In a marking tool for a punch press, this part stands on the press's guide, carries the return spring and stops the rising punch. Measured from the guide's top face, the guide has an 18 mm mouth going 7 mm down and a flange 37 mm across, which is also the width limit. The punch's 12 mm stem slides through, and its 15.98 mm shoulder, with a 0.5 mm root radius and a 0.3 mm outer chamfer, must stop 6 mm below that face. The spring, 36 mm outside and 24 mm inside, seats 5 mm above it and must stay centred; the 20 mm above its seat are free inside the coil.

It pushes with up to 1.75 kN, at up to 400 strokes a minute in oil mist, and a 14.5 × 2 mm nitrile ring must grip the mouth so that the guide lifts out with the tool; we need 1,000 a year.

Everything here is round about one axis, so the part is turned from 42CrMo4 bar, hardened to 42 HRC against the shoulder's blows, and blackened.

- **Neck:** 17.8 mm across and 6 mm long, which puts its end where the shoulder must stop. The 0.5 mm bore chamfer opens to 13.4 mm and clears the shoulder's radius, which reaches 13 mm.
- **Ring groove:** the floor is 14.7 mm, so the ring sits slightly stretched. In the 18 mm mouth the gap is 1.65 mm, a squeeze of 17.5%. The groove is 2.8 mm wide, and the ring fills 68% of the space.
- **Wall under the groove:** 1.15 mm, or 49 mm². Even 1.75 kN gives only 36 MPa there.
- **Flange:** 37 mm across and 5 mm thick. During a mark the spring squeezes it against the guide's flange. At rest it carries the spring's force inwards to the neck; even 1.75 kN would bend it at the spigot's edge with only roughly 1,750 × 3.5 / (2π × 11.5 × 5² / 6) ≈ 20 MPa.
- **Bore:** 12.4 mm, loose enough to stay free after hardening. The guide aligns the punch.
- **Spigot:** 23 mm across and 10 mm high, with a 1 mm chamfer to lead the spring on.

The part in FreeCAD (millimetres):

```python
"""Collar, from the end of its neck, 6 mm below the guide's top face; Z points up, towards the spring."""

import FreeCAD as App
import Part
from FreeCAD import Vector

STEM_D = 12
NECK_D, NECK_L = 18 - 0.2, 6  # goes into the guide's mouth, taken as 18
RING_CORD = 2
RING_Z = 3.5
RING_GROOVE_D, RING_GROOVE_W = 14.7, 2.8  # the ring is squeezed 17.5% in that mouth
COLLAR_D, COLLAR_T, COLLAR_EDGE = 37, 5, 0.5
COLLAR_BORE, BORE_CHAMFER = STEM_D + 0.4, 0.5
SPIGOT_D, SPIGOT_L, SPIGOT_CHAMFER = 23, 10, 1  # centres the spring


def rims(part, z):
    """The circular edges at that height, smallest first."""
    edges = [e for e in part.Edges if isinstance(e.Curve, Part.Circle) and abs(e.CenterOfMass.z - z) < 0.01]
    return sorted(edges, key=lambda e: e.Curve.Radius)


seat = NECK_L + COLLAR_T
neck = Part.makeCylinder(NECK_D / 2, NECK_L)
flange = Part.makeCylinder(COLLAR_D / 2, COLLAR_T, Vector(0, 0, NECK_L))
spigot = Part.makeCylinder(SPIGOT_D / 2, SPIGOT_L, Vector(0, 0, seat))
collar = neck.multiFuse([flange, spigot]).removeSplitter()
collar = collar.cut(Part.makeCylinder(COLLAR_BORE / 2, seat + SPIGOT_L))

# O-ring groove
groove_base = Vector(0, 0, RING_Z - RING_GROOVE_W / 2)
groove = Part.makeCylinder(RING_GROOVE_D / 2 + RING_CORD, RING_GROOVE_W, groove_base)
groove = groove.cut(Part.makeCylinder(RING_GROOVE_D / 2, RING_GROOVE_W, groove_base))
collar = collar.cut(groove)

collar = collar.makeChamfer(COLLAR_EDGE, [rims(collar, z)[-1] for z in (0, NECK_L, seat)])
collar = collar.makeChamfer(BORE_CHAMFER, [rims(collar, z)[0] for z in (0, seat + SPIGOT_L)])
collar = collar.makeChamfer(SPIGOT_CHAMFER, [rims(collar, seat + SPIGOT_L)[-1]])

result = collar
Part.show(result)
```
